This part joins a rotor blade to the helicopter's hub and lets it turn for pitch, about 16 degrees either way. Distances run outward from the mast, along the pitch axis.

It turns on a fixed 30 mm spindle with a shimmed shoulder at 79. Two needle bearings, 37 mm outside, sit at 81–101 and 141–161. A roller thrust bearing, 52 mm outside and 16 long, starts at 167 and takes the pull; its inner end has a 32 mm bore. A 52 mm cap with an O-ring follows at 183–193, then a bolt head to 207.

The blade's root is packed out to 56 mm thick over a width of 44, begins at 208, and has a 16 mm hole at 262 and an 8 mm one at 222. The blade itself, 20 thick, runs through the middle of it from 208 on, and reaches 40 to the pitch arm's side and 115 to the other, so both sides must stay open. The pitch arm needs a flat 31 mm to one side, with M8 threads at 110 and 136. The blade pulls 41 kN. Weight matters. 160 a year.

The grip is a tube at one end and a fork at the other, in 7075-T6 for strength at low weight. It is turned and bored first, so both bearing seats are true to each other, then milled flat and forked.

The pull enters at the thrust bearing. A rib 6 mm thick, bored only 31 mm, backs the bearing's whole face; without it the needle bearings' 37 mm bore would leave the inner edge hanging.

Outside that, a 52.2 mm bore takes bearing and cap. It opens in a 15 degree cone, so the O-ring isn't cut on the way in.

The fork's cheeks are 8 mm thick and 56 apart. At the 16 mm hole both together have about 500 mm² left, so 41 kN gives 82 MPa.

The barrel is 64 mm across at the hub and swells to 80 at the fork, milled to 62 wide. Both M8 threads fall between the needle bearings, where they can't touch them.

The model, in build123d:

```python
"""Grip."""

import math
from collections import namedtuple
from build123d import *

UP, DOWN, FORE, AFT, LEFT, RIGHT = (Vector(v) for v in ((0, 0, 1), (0, 0, -1), (-1, 0, 0), (1, 0, 0), (0, -1, 0), (0, 1, 0)))


def sin(degrees):
    return math.sin(math.radians(degrees))


def tan(degrees):
    return math.tan(math.radians(degrees))


HOUSING_PRESS = 0.07
BLADE_T = 20
STRAP_T = 6
PACKER_T = 12
SHEAR_BOLT_X, MAIN_BOLT_X, STRAP_BOLT_X = 222, 262, (325, 365, 405, 445)
HUB_END = 68
SPINDLE_COLLAR, SHIM_T = (52, 8, 46), 3  # diameter, thickness, across the flats
GRIP_START, FORK_START, GRIP_END, GRIP_D, GRIP_W, GRIP_H = HUB_END + SPINDLE_COLLAR[1] + SHIM_T, 201, 296, 80, 62, 72
FORK_GAP = BLADE_T + 2 * (STRAP_T + PACKER_T)
SPINDLE_D = 30
NEEDLE_D = 37
NEEDLE_W = 20
NEEDLE_X = (81, 141)
THRUST_X = 167
THRUST_D = 52
SEAL_LEAD_IN, SEAL_LEAD_ANGLE = 4, 15  # the cone that eases the cap's O-ring into the grip
HORN_SCREW_X = (110, 136)
PITCH = {3: 0.5, 4: 0.7, 5: 0.8, 6: 1, 8: 1.25, 10: 1.5, 12: 1.75, 16: 2}
Hole = namedtuple("Hole", "at along d depth kind pitch", defaults=("drill", None))  # kind: drill, ream, tap (through), blind tap, counterbore


def outline(points, plane=Plane.XY):
    """A face through corners (x, y) or (x, y, radius)."""
    corners = []
    for before, here, after in zip(points[-1:] + points[:-1], points, points[1:] + points[:1]):
        p, radius = Vector(here[:2]), here[2] if len(here) > 2 else 0
        a, b = (Vector(before[:2]) - p).normalized(), (Vector(after[:2]) - p).normalized()
        half = a.get_angle(b) / 2
        corners.append([p + a * (radius / tan(half)), p + (a + b).normalized() * (radius / sin(half) - radius), p + b * (radius / tan(half))] if radius else [p])
    edges = []
    for corner, following in zip(corners, corners[1:] + corners[:1]):
        if len(corner) == 3:
            edges.append(Edge.make_three_point_arc(*corner))
        if (following[0] - corner[-1]).length > 1e-6:
            edges.append(Edge.make_line(corner[-1], following[0]))
    face = Face(Wire(edges))
    return plane.location * (face if face.normal_at().Z > 0 else -face)


def chamfered(points):
    """The corners (radius, z) of a turned profile; a third number chamfers that corner."""
    corners = []
    for before, here, after in zip(points[-1:] + points[:-1], points, points[1:] + points[:1]):
        p = Vector(here[:2])
        corners += [p + (Vector(other[:2]) - p).normalized() * here[2] for other in (before, after)] if len(here) > 2 else [p]
    return [(p.X, p.Y) for p in corners]


def profile(points, axis="Z"):
    """The half section of a turned piece, to revolve about z or x."""
    return outline(chamfered(points), Plane.XZ) if axis == "Z" else outline([(h, r) for r, h in chamfered(points)], Plane.XY)


def rod(start, way, d, length):
    return Solid.make_cylinder(d / 2, length, Plane(Vector(start), z_dir=way))


def tap_drill(hole):
    """Diameter and depth of the hole under a thread."""
    pitch = hole.pitch or PITCH[hole.d]
    return round(hole.d - pitch + 0.01, 1), hole.depth + (3 * pitch if hole.kind == "blind tap" else 0)


def drill(holes):
    """Cuts the holes from the piece in hand, and then the core holes under blind threads."""
    for cuts in ([(hole, hole.d, hole.depth) for hole in holes], [(hole, *tap_drill(hole)) for hole in holes if hole.kind == "blind tap"]):
        if cuts:
            add([rod(Vector(hole.at) - Vector(hole.along) * 0.5, hole.along, d, depth + 0.5) for hole, d, depth in cuts], mode=Mode.SUBTRACT)


BLADE_BOLTS = [(SHEAR_BOLT_X, 8), (MAIN_BOLT_X, 16)] + [(x, 8) for x in STRAP_BOLT_X]


def bolt_holes(bolts, top):
    return [Hole((x, 0, top), DOWN, d, 2 * abs(top) + 2, "ream") for x, d in bolts]


NEEDLE_SEAT, GRIP_RIB_D, GRIP_RIB_X = (NEEDLE_D - HOUSING_PRESS) / 2, SPINDLE_D + 1, NEEDLE_X[1] + NEEDLE_W  # the rib backs the thrust race over its whole width
GRIP_BORE_R = THRUST_D / 2 + 0.1
GRIP_MOUTH_R = GRIP_BORE_R + SEAL_LEAD_IN * tan(SEAL_LEAD_ANGLE)
GRIP = [(NEEDLE_SEAT, GRIP_START, 0.8), (32, GRIP_START, 3), (32, NEEDLE_X[1] + 6), (GRIP_D / 2, FORK_START - 14), (GRIP_D / 2, GRIP_END), (GRIP_MOUTH_R, GRIP_END), (GRIP_MOUTH_R, FORK_START),
        (GRIP_BORE_R, FORK_START - SEAL_LEAD_IN), (GRIP_BORE_R, THRUST_X), (GRIP_RIB_D / 2, THRUST_X), (GRIP_RIB_D / 2, GRIP_RIB_X), (NEEDLE_SEAT, GRIP_RIB_X)]
GRIP_PLAN = [(GRIP_START - 5, -GRIP_W / 2), (GRIP_END, -GRIP_W / 2, GRIP_W / 2), (GRIP_END, GRIP_W / 2, GRIP_W / 2), (GRIP_START - 5, GRIP_W / 2)]
GRIP_SIDE = [(GRIP_START - 5, -GRIP_H / 2), (GRIP_END, -GRIP_H / 2), (GRIP_END, -FORK_GAP / 2), (FORK_START, -FORK_GAP / 2, 6.5), (FORK_START, FORK_GAP / 2, 6.5), (GRIP_END, FORK_GAP / 2), (GRIP_END, GRIP_H / 2), (GRIP_START - 5, GRIP_H / 2)]
GRIP_HOLES = bolt_holes(BLADE_BOLTS[:2], GRIP_H / 2) + [Hole((x, GRIP_W / 2, 0), LEFT, 8, (GRIP_W - NEEDLE_D) / 2 + 1, "tap") for x in HORN_SCREW_X]

with BuildPart() as grip:
    revolve(profile(GRIP, "X"), Axis.X)
    extrude(outline(GRIP_PLAN), GRIP_H, both=True, mode=Mode.INTERSECT)
    extrude(outline(GRIP_SIDE, Plane.XZ), GRIP_W, both=True, mode=Mode.INTERSECT)
    drill(GRIP_HOLES)

result = grip.part
```
